A conductor links one pole of a fuse base to the middle of three horizontal busbars. Heights count from the mounting plate, lengths upward from the fuse terminal. The terminal's face lies at a height of 26 mm and takes an M8 bolt. The busbar's bolt, M6, is 105 mm further up, and the conductor meets the bar's back, at a height of 40 mm. On the way it crosses behind another bar of a different phase, 25 mm wide, centred at 45 mm, whose back is also at 40 mm. At least 5.5 mm of air must remain between phases. Conductors of the other phases run parallel at 35 mm on both sides. It carries 36 A, and 47 A at most. A cabinet has four of them, so 600 are made each year.

The conductor has to stay low behind the foreign bar and rise only after it. I use copper strip, 15 x 2 mm, with one set-off of 12 mm at 45 degrees.

Lying on the fuse terminal, its front is at a height of 28 mm, which leaves 12 mm to the crossing bar's back. The rise begins 77 mm up, nearly 20 mm past that bar's upper edge, and ends at 89 mm. From there the strip lies flat against the back of its own bar.

The full section of 30 mm² carries 1.6 A/mm² at 47 A. At the 8.4 mm hole for the M8 bolt 13.2 mm² remains, 3.6 A/mm², but only over a short length under the bolt. The other hole is 6.6 mm, and 9 mm of strip lies beyond each hole's centre. At 15 mm wide, it keeps 20 mm from its parallel neighbours. The strip is laser cut, folded on the brake and tinned all over, so both joints stay bright.

The model, in CadQuery:

```python
"""Fuse tap L2. y runs upward from the fuse terminal's bolt; z = 0 is the terminal's face, 26 mm above the mounting plate."""

import math

import cadquery as cq

CLEAR = {3: 3.4, 4: 4.5, 5: 5.5, 6: 6.6, 8: 9, 10: 11, 12: 13.5}
LUG_HOLE = 8.4
BAR_PITCH = 60
INSULATOR_H = 40
BAR_Z = [1405 - BAR_PITCH * k for k in range(3)]
TAP_W = 15
TAP_T = 2
TAP_END = 9
FUSE_Z = 1190
FUSE_TERMINAL = 50
FUSE_PAD = 26

phase = 1

rise, step, t = BAR_Z[phase] - FUSE_Z - FUSE_TERMINAL, INSULATOR_H - FUSE_PAD - TAP_T, TAP_T
knee = rise - 16
mitre = t / 2 * math.tan(math.radians(22.5))

# Corners of the two 45 degree bends, as (y, z)
lower_inner, lower_outer = (knee - step - mitre, t), (knee - step + mitre, 0)
upper_inner, upper_outer = (knee + mitre, step), (knee - mitre, step + t)


def edge_at(corner):
    return cq.selectors.NearestToPointSelector((0, *corner))


# Sheet of thickness t, bent to an inside radius of t at each corner
part = (
    cq.Workplane("YZ")
    .polyline([
        (-TAP_END, 0),
        lower_outer,
        upper_inner,
        (rise + TAP_END, step),
        (rise + TAP_END, step + t),
        upper_outer,
        lower_inner,
        (-TAP_END, t),
    ])
    .close()
    .extrude(TAP_W / 2, both=True)
    .edges(edge_at(lower_inner) + edge_at(upper_inner)).fillet(t)
    .edges(edge_at(lower_outer) + edge_at(upper_outer)).fillet(2 * t)
)

lug_hole = cq.Workplane("XY").circle(LUG_HOLE / 2).extrude(step + 2 * t, both=True)
bar_hole = cq.Workplane("XY").center(0, rise).circle(CLEAR[6] / 2).extrude(step + 2 * t, both=True)

result = part.cut(lug_hole).cut(bar_hole)
```
